The 3 mm ABS skirt of a serving robot needs a stiffener at its hem, which keeps its shape against chairs and feet and is held sideways by four upright 10 mm pins on the steel floor plate (about 221 mm out and 147 ahead, 216 out and 232 behind), while the skirt stays free to grow 2 mm up or down. At that height the skirt's inside is about 281 mm in half width, 223 deep in front and 339 behind the body's axis, and up to a tenth fuller than an ellipse at its quarters; a batten 12 mm thick and 18 deep, notched to half its depth, backs each side seam. A battery slides in 12 mm above the plate, and two 10 mm studs stand 4 mm proud of it, 62 mm to each side and 195 mm ahead; 200 a year.

ABS cements to the skirt and expands with it, so the ring is routed from 6 mm ABS sheet; a laser would melt and char the edge that is cemented, and give off poisonous fumes. It lies 3 mm above the plate, which leaves room for the 2 mm of growth, and its top at 9 mm stays under the battery's path.

The band is about 30 mm wide, with its edge a cement line of 0.15 mm inside the skirt. Knocks load it in its own plane, where that width makes it stiff.

Four 11 mm holes near the band's middle line, two in front and two behind, take the 10 mm pins with play, so the ring is held sideways and slides freely in height. At each seam a notch 12.3 mm wide takes the remaining half of the batten; the router leaves its two inner corners round, so they are filed square. Two 16 mm notches in the inner edge clear the studs, which otherwise would touch the ring.

The part in FreeCAD (millimetres):

```python
"""Hem ring. Its underside, 3 mm above the floor plate, is z = 0; the body's axis is x = y = 0, and ahead is -y."""

import math

import FreeCAD as App
import Part
from FreeCAD import Vector

WALL = 3  # mean wall of all formed shells
DRAFT = 2  # of each half shell, from its seam
BOND = 0.15  # cement line round ribs and inserts
SEAM = BOND / 2  # each half shell stops so far short of its seam
RIB_T = 6  # ABS ribs and discs
FIGURE = [
    (-10, 282, 224, 340, 0.11),
    (60, 285, 227, 343, 0.11),
    (110, 281, 222, 340, 0.1),
    (175, 259, 203, 326, 0.09),
    (250, 228, 175, 297, 0.08),
    (350, 193, 147, 243, 0.07),
    (450, 163, 125, 186, 0.06),
    (550, 142, 110, 144, 0.06),
    (650, 134, 104, 123, 0.06),
    (750, 141, 106, 123, 0.07),
    (850, 151, 109, 130, 0.08),
    (930, 144, 104, 123, 0.08),
    (995, 118, 89, 98, 0.08),
    (1050, 108, 82, 88, 0.08),
    (1110, 117, 90, 88, 0.09),
    (1165, 132, 110, 92, 0.1),
    (1215, 142, 124, 95, 0.09),
    (1260, 140, 112, 93, 0.07),
    (1300, 132, 86, 83, 0.04),
    (1332, 116, 65, 68, 0.02),
    (1353, 86, 53, 56, 0),
    (1372, 56, 47, 48, 0),
    (1398, 44, 45, 45, 0),
    (1420, 44, 45, 45, 0),
    (1450, 44, 45, 45, 0),
]
PLATE_T = 6
CASTOR_H = 70
ANTI_TIPS = [(x * 62, -195) for x in (1, -1)]
ANTI_TIP_NOTCH = 16
FLOOR_Z = CASTOR_H + PLATE_T  # top of the base plate
HEM_RING_Z = FLOOR_Z + 3
HEM_RING_W = 30
HEM_PIN_HOLE = 11
BATTEN_T = 12
BATTEN_W = 18
BATTEN_WEB = 9
FRONT, BACK = -1, 1
LEAN = math.tan(math.radians(DRAFT))


def faired(rows):
    """A fair curve through the rows, as a batten takes it: the row at any length along it, and its whole length."""
    run = [0]
    for a, b in zip(rows, rows[1:]):
        run.append(run[-1] + math.dist(a[:3], b[:3]))
    step = [b - a for a, b in zip(run, run[1:])]
    bend = [[0.0] * len(rows[0]) for _ in rows]
    for _ in range(40):
        for k in range(1, len(rows) - 1):
            p, q = step[k - 1], step[k]
            bend[k] = [(6 * ((c - b) / q - (b - a) / p) - p * m - q * n) / (2 * (p + q)) for a, b, c, m, n in zip(*rows[k - 1 : k + 2], bend[k - 1], bend[k + 1])]

    def row(s):
        k = min(max(sum(r <= s for r in run) - 1, 0), len(step) - 1)
        t = (s - run[k]) / step[k]
        return [a + (b - a) * t - step[k] ** 2 * t * (1 - t) * ((2 - t) * m + (1 + t) * n) / 6 for a, b, m, n in zip(rows[k], rows[k + 1], bend[k], bend[k + 1])]

    return row, run[-1]


def solve(rising, low, high):
    """Where a rising function passes zero."""
    for _ in range(32):
        mid = (low + high) / 2
        low, high = (mid, high) if rising(mid) < 0 else (low, mid)
    return low


class Skin:
    """One half of an upright sculpted body: s runs up it, t from the seam at +x (0) round to the seam at -x (pi)."""

    def __init__(self, rows, side):
        self.row, self.length = faired(rows)
        self.side = side

    def depth(self, s):
        return self.row(s)[2 if self.side == FRONT else 3]

    def point(self, s, t):
        z, half, _, _, full = self.row(s)
        swell = 1 + full * math.sin(2 * t) ** 2
        out = self.depth(s) * swell * math.sin(t)
        return Vector((half - LEAN * out) * swell * math.cos(t), self.side * out, z)

    def normal(self, s, t):
        along, across = self.point(s + 0.01, t) - self.point(s - 0.01, t), self.point(s, t + 0.001) - self.point(s, t - 0.001)
        return across.cross(along).normalize() * self.side

    def under(self, s, t, inset):
        return self.point(s, t) - self.normal(s, t) * inset

    def level(self, z):
        return solve(lambda s: self.row(s)[0] - z, 0, self.length)

    def at_height(self, z, t, inset):
        s = self.level(z)
        for _ in range(4):
            s += z - self.under(s, t, inset).z
        return self.under(s, t, inset)


BODY = {side: Skin(FIGURE, side) for side in (FRONT, BACK)}


def plan(z, inset, arcs=12):
    """The body's outline, so far inside its skin, for a rib that stands on z."""
    places = [(FRONT, k) for k in range(2 * arcs)] + [(BACK, 2 * arcs - k) for k in range(2 * arcs)]
    points = [min((BODY[side].at_height(z + up, math.pi * k / (2 * arcs), inset) for up in (0, RIB_T)), key=lambda p: math.hypot(p.x, p.y)) for side, k in places]
    points = [Vector(p.x, p.y, 0) for p in points + points[:1]]
    edges = [Part.Arc(*points[k : k + 3]).toShape() for k in range(0, len(points) - 1, 2)]
    return Part.Face(Part.Wire(edges))


def seam_x(z):
    """The outer edge of a seam batten: a cement line inside both halves of the dress."""
    return min(skin.at_height(z, math.asin(BATTEN_T / 2 / skin.depth(skin.level(z))), WALL + BOND + SEAM).x for skin in BODY.values())


def batten_notches(z):
    """Where the battens' webs lie in the rib that stands on z."""
    x, length, width = seam_x(z) - BATTEN_WEB - BOND, 2 * BATTEN_W, BATTEN_T + 2 * BOND
    return [Part.makeBox(length, width, RIB_T, Vector(corner, -width / 2, 0)) for corner in (x, -x - length)]


HEM_PINS = [tuple(BODY[side].at_height(HEM_RING_Z, math.radians(t), WALL + HEM_RING_W / 2 + 2))[:2] for side in (FRONT, BACK) for t in (40, 140)]

up = Vector(0, 0, RIB_T)
ring = plan(HEM_RING_Z, WALL + BOND).extrude(up)
ring = ring.cut(plan(HEM_RING_Z, WALL + HEM_RING_W).extrude(up))
cutters = batten_notches(HEM_RING_Z)
cutters += [Part.makeCylinder(HEM_PIN_HOLE / 2, RIB_T, Vector(x, y, 0)) for x, y in HEM_PINS]
cutters += [Part.makeCylinder(ANTI_TIP_NOTCH / 2, RIB_T, Vector(x, y, 0)) for x, y in ANTI_TIPS]

result = ring.cut(cutters)
Part.show(result)
```
